Pupils build a tray from plastic plates that have pegs on their edges. Two plates cannot peg straight into each other, so a joining piece goes between them. Design that piece.

- The facing edges are 72.45 mm long and stand 3.15 mm apart. The plates are 6.2 mm thick.
- Pegs sit on a 6.3 mm grid of eleven places, centred on the edge and at mid-thickness. One plate has pegs at the odd places, the other at the even ones.
- Each peg is 3 mm long and has a springy ring 3.52 mm across, made to grip a 3.5 mm hole.
- Objects are picked off the plates, so nothing may stand above them.
- Front and rear walls close the ends, 72.45 mm apart.
- It is pulled apart and rebuilt by hand, many times.
- 3,000 a year.

Because the two plates' pegs alternate, one row of eleven through holes serves both sides: each hole takes one peg, from one side or the other. The bar is 3.15 mm thick, so it fills the gap, and a 3 mm peg stops just short of the opposite plate.

It is 72.45 mm long and 6.2 mm high, level with the plates. The 3.5 mm holes leave 2.8 mm between neighbours and 1.35 mm above and below.

ABS suits pegs that are pushed in and pulled out by hand, and moulding repeats the hole pitch from piece to piece. The shape needs only a plain two-part mould. It parts at mid-thickness, and the outside has 1 degree of draft each way. The holes stay straight, so a peg grips equally from either side. The gate sits on a long side between two holes, clear of the pegs. Either long side may lie uppermost in the tray, so the gate's stub is trimmed flush.

CAD program (OpenSCAD, mm):

```openscad
// Long adapter, drawn on its side: x runs along the plates' edges, y is up in the tray, and z crosses the gap.

$fn = 96;

pitch = 6.3;
block_t = 6.2;
block_r = 0.6;
draft = 1;
hole_d = 3.5;
strip_t = pitch / 2;
tray_rows = 11;
eps = 0.01;

// A block's size over so many holes.
function span(holes) = (holes + 0.5) * pitch;

holes = tray_rows;

// A rounded block, widest at mid-height and drafted towards both faces.
module block(length, width, height, r) {
    top_r = r - height / 2 * tan(draft);

    hull()
        for (x = [-1, 1], y = [-1, 1], z = [0, 1])
            translate([x * (length / 2 - r), y * (width / 2 - r), 0])
                mirror([0, 0, z])
                    cylinder(h = height / 2, r1 = r, r2 = top_r);
}

difference() {
    block(span(holes), block_t, strip_t, block_r);

    for (i = [0 : holes - 1])
        translate([(i - (holes - 1) / 2) * pitch, 0, 0])
            cylinder(h = strip_t + 2 * eps, d = hole_d, center = true);
}
```
